This jaw presses a punch tang, 13 mm thick and 30 mm high, against a holder 150 mm long. Heights run from the punch seat, depths from the tang's outer face. The holder has a flat in that same plane from 52.5 mm up. At height 39 mm the jaw is pulled inward by a guide stud on the centreline, whose shoulder seats 2.7 mm deep, and by screws 25 mm either side, all M10; the stud alone may pull 16.2 kN. Return springs, 16 mm across, surround the two screws and end 3.7 mm deep. The jaw also carries a strip, 6.4 mm wide at height 8.5 mm, on four sprung M3 screws at 46.5 mm pitch, and a rubber bar, 6 mm wide at 17.2 mm, with an M2.5 screw at each end, 72 mm from centre. A 5 mm key must pass through at height 39 mm, 50 mm either side of centre. Yearly need: 1,500.

The plate works as a beam: pulled in the middle, it bears on a land below and a heel above. The land is 4 mm wide, centred at 23.5 mm; the heel starts at 60 mm, in the same plane. The land gets about 21 / 36.5 = 58% of the pull, or 9.3 kN.

Between them the face is relieved by 2.7 mm, which seats the stud and leaves 13 mm for thread. Over the net 106 mm of width at the screw row, bending averages about 50 MPa. Spring seats 1 mm deeper keep the coils in place.

Two channels, 6.5 mm wide and 6.2 mm deep, run out at both ends, so a cutter passes straight through. Below the land the face stands back 0.8 mm, clear of the punch. Stepped holes take the strip's screws, and 7 mm holes pass the key. The plate is milled from 42CrMo4, 150 x 69 x 15.7 mm, and its land is induction hardened and ground.

CAD program (build123d, mm):

```python
"""Rear plate."""

from build123d import *

LENGTH = 150
EDGE = 0.6
CORE = {2.5: 2.05, 3: 2.5, 5: 4.2, 10: 8.5, 16: 14, 18: 14, 27: 25.5}  # tap drills
BOLT = 10
ROW_Y, ROW_PITCH = 39, 25
REAR_ZS = (-ROW_PITCH, ROW_PITCH)
PIVOT_ZS = (-2 * ROW_PITCH, 2 * ROW_PITCH)
REAR_SEAT, REAR_SEAT_D = 1, 16.5  # in web and rear plate; they keep the rear springs above the tang
CORNER_R = 6
PLATE_T = 15.7
REAR_H, HEEL_Y, REAR_TOE, REAR_R = 69, 60, 10.5, 5
BEVEL_Y = 20
LAND_Y, LAND_W, SET_BACK = 23.5, 4, 0.8  # under the land the face stands back, clear of the punch
LAND_FOOT, LAND_TOP = LAND_Y - LAND_W / 2, LAND_Y + LAND_W / 2
RELIEF, RELIEF_EDGE = 2.7, 1.5
RELIEF_Y = LAND_TOP + RELIEF_EDGE
CHANNEL_W, CHANNEL_DEPTH, STRIP_Y, BAR_Y = 6.5, 6.2, 8.5, 17.2
ACCESS_D = 7  # lets a key through the rear plate to the pivots
STRIP_BACK = 3.7
STRIP_PITCH = 46.5
STRIP_ZS = [k * STRIP_PITCH for k in (-1.5, -0.5, 0.5, 1.5)]
SLEEVE_L = 6.5
STRIP_CLEAR, STRIP_CBORE, STRIP_HEAD_X = 4.5, 8, STRIP_BACK + SLEEVE_L
POCKET_D, POCKET_X = 6, 8.9
BAR_SCREW = 2.5
BAR_TAP = 5.5
BAR_ZS = (-72, 72)


def front(x, y, z=0):
    """A place whose z axis points along +x, away from the tang."""
    return Location((x, y, z), (0, 90, 0))


def rear(x, y, z=0):
    """A place whose z axis points along -x, toward the tang."""
    return Location((x, y, z), (0, -90, 0))


def both_ends(half):
    """An outline that is symmetric about its first axis."""
    return half + [(y, -z) for y, z in reversed(half)]


END = LENGTH / 2
REAR_OUTLINE = both_ends([(REAR_H, END), (0, END)])


def plate_face(outline):
    """A plate's outline: corners chamfered at the ends, rounded between them."""
    with BuildSketch() as face:
        Polygon(*outline, align=None)
        between = [v for v in vertices() if abs(v.Y) < END]
        if between:
            fillet(between, CORNER_R)
        chamfer([v for v in vertices() if abs(v.Y) > END - EDGE], EDGE)
    return face.sketch


def clamp_plate(outline, toe, relief_top):
    """What both clamp plates have: bevel, land, relief, two channels and their screw holes."""
    with BuildPart() as plate:
        with BuildSketch(Plane.YZ):
            add(plate_face(outline))
        extrude(amount=PLATE_T)
        split(bisect_by=Plane((toe, 0, 0), z_dir=(-BEVEL_Y, PLATE_T - toe, 0)))
        outer = [e for e in edges() if min(v.X for v in e.vertices()) > toe - EDGE]
        knee = ShapeList(outer).sort_by_distance((PLATE_T, BEVEL_Y, 0))[0]
        chamfer([e for e in outer if e != knee], EDGE)
        chamfer(faces().sort_by(Axis.X)[0].edges(), EDGE)
        with BuildSketch():
            Polygon((0, LAND_TOP), (RELIEF_EDGE, RELIEF_Y), (RELIEF, RELIEF_Y), (RELIEF, relief_top), (0, relief_top), align=None)
            Polygon((0, 0), (SET_BACK + EDGE, 0), (SET_BACK, EDGE), (SET_BACK, LAND_FOOT), (0, LAND_FOOT), align=None)
            with Locations((0, STRIP_Y), (0, BAR_Y)):
                Rectangle(2 * CHANNEL_DEPTH, CHANNEL_W)
        extrude(amount=END, both=True, mode=Mode.SUBTRACT)
        with Locations([front(PLATE_T, STRIP_Y, z) for z in STRIP_ZS]):
            CounterBoreHole(STRIP_CLEAR / 2, STRIP_CBORE / 2, PLATE_T - STRIP_HEAD_X)
        with Locations([rear(0, STRIP_Y, z) for z in STRIP_ZS]):
            Hole(POCKET_D / 2, POCKET_X)
        with Locations([rear(0, BAR_Y, z) for z in BAR_ZS]):
            CounterBoreHole(CORE[BAR_SCREW] / 2, BAR_SCREW / 2, CHANNEL_DEPTH + BAR_TAP)
    return plate.part


with BuildPart() as plate:
    Box(PLATE_T, REAR_H, LENGTH, align=(Align.MIN, Align.MIN, Align.CENTER))
    fillet(edges().filter_by(Axis.Z).group_by(Axis.Y)[-1].sort_by(Axis.X)[-1], REAR_R)
    add(clamp_plate(REAR_OUTLINE, REAR_TOE, HEEL_Y), mode=Mode.INTERSECT)
    with Locations([front(PLATE_T, ROW_Y, z) for z in (0, *REAR_ZS)]):  # tapped for stud and rear screws
        Hole(BOLT / 2)
    with Locations([rear(RELIEF, ROW_Y, z) for z in REAR_ZS]):
        Hole(REAR_SEAT_D / 2, REAR_SEAT)
    with Locations([front(PLATE_T, ROW_Y, z) for z in PIVOT_ZS]):
        Hole(ACCESS_D / 2)

result = plate.part
```
